The 40 mm square middle tube of a hand-raised mast (2 mm wall) slides inside a 50 mm tube (2 mm wall), and its lower end needs a guide that also takes the landings. A clamp higher up pushes the tube away from one corner; at full draw 180 mm of overlap must remain, of which a fixed bush fills the upper 110 mm. From the tube's lower end, a 4 mm spring pin, 45 mm long, crosses at 8 mm; a rubber buffer 20 mm across is glued on below and carries up to 20 N at rest, a second one lands from above inside the tube, and rain must run out; 2 a year.

The remaining overlap gives the length: 180 − 110 = 70 mm. The part is a cup round the tube's end. Its outside is 45.4 mm in a 46 mm bore and its pocket 40.4 mm, with all of that play on the clamp's side. The two far walls are a full 3 mm, so the clamped tube seats without a gap.

A boss 22 mm across rises from the 3 mm floor to 18 mm above the underside. It backs the buffer below, receives the one from above, and gives the cross pin a long hold. The pin's hole is 4.8 mm, because the pin grips in the tube's walls and should pass freely through the slider. A 4 mm spring pin measures 4.4 to 4.6 mm before it is driven, so a 4.4 mm hole would be up to 0.2 mm too tight; 4.8 mm leaves the thickest pin 0.2 mm. The tube's own holes stay at 4 mm.

A slot 8 mm wide runs up one side and reaches 1.5 mm inside the tube's bore at the floor, which drains the tube.

ASA is printed solid with the floor on the bed, so cup, boss and slot need no support.

The model, in FreeCAD:

```python
"""Lower slider. z = 0 is its underside, so the tube's lower end stands at z = 3; the clamp's corner is at +x, +y."""

import FreeCAD as App
import Part
from FreeCAD import Vector

SLIP = 0.2  # a side, round anything that drops into a printed pocket
LEAD_IN = 0.4
TUBE = 30
MID_TUBE = 40
OUTER_TUBE = 50
TUBE_WALL = 2
GUIDE_PLAY, GUIDE_SLIP = 0.6, 0.4  # on the sliding faces and in the seats, all on the clamp's side: in the opposite corner, bush and slider fill the gap
SLIDER_L, SLIDER_FLOOR, CROSS_PIN_D, CROSS_PIN_Z = 70, 3, 4, 11
SLIDER_BOSS_D, SLIDER_BOSS_H, SLIDER_SLOT = 22, 18, 8
SIDE_HOLE = 20  # puts the slot's middle at x = 10
TUBE_STEP = (MID_TUBE - TUBE) / 2


def bore(size):
    return size - 2 * TUBE_WALL


def guide_square(size, play, z=0):
    """A square whose two sides by the clamp are moved out by play."""
    return Part.makePlane(size + play, size + play, Vector(-size / 2, -size / 2, z))


inner = MID_TUBE
outer = OUTER_TUBE

cup = guide_square(bore(outer), -GUIDE_PLAY).extrude(Vector(0, 0, SLIDER_L))
cup = cup.makeFillet(1, [e for e in cup.Edges if e.BoundBox.ZLength > 1])
cup = cup.makeChamfer(0.6, [e for e in cup.Edges if e.CenterOfMass.z < 0.01])
cup = cup.cut(guide_square(inner, GUIDE_SLIP, SLIDER_FLOOR).extrude(Vector(0, 0, SLIDER_L)))
cup = cup.makeChamfer(LEAD_IN, [e for e in cup.Edges if e.CenterOfMass.z > SLIDER_L - 0.01])
cup = cup.fuse(Part.makeCylinder(SLIDER_BOSS_D / 2, SLIDER_BOSS_H)).removeSplitter()

slot_x = outer / 2 + TUBE_STEP - SIDE_HOLE
slot = Part.makeBox(SLIDER_SLOT, inner, SLIDER_L, Vector(slot_x - SLIDER_SLOT / 2, bore(inner) / 2 - 1.5, 0))
cup = cup.cut(slot)  # the slot drains the tube

cross_pin = Part.makeCylinder(
    CROSS_PIN_D / 2 + 2 * SLIP,  # the spring pin measures up to 4.6 before it is driven
    2 * outer,
    Vector(-outer, 0, CROSS_PIN_Z),
    Vector(1, 0, 0),
)
cup = cup.cut(cross_pin)

result = cup
Part.show(result)
```
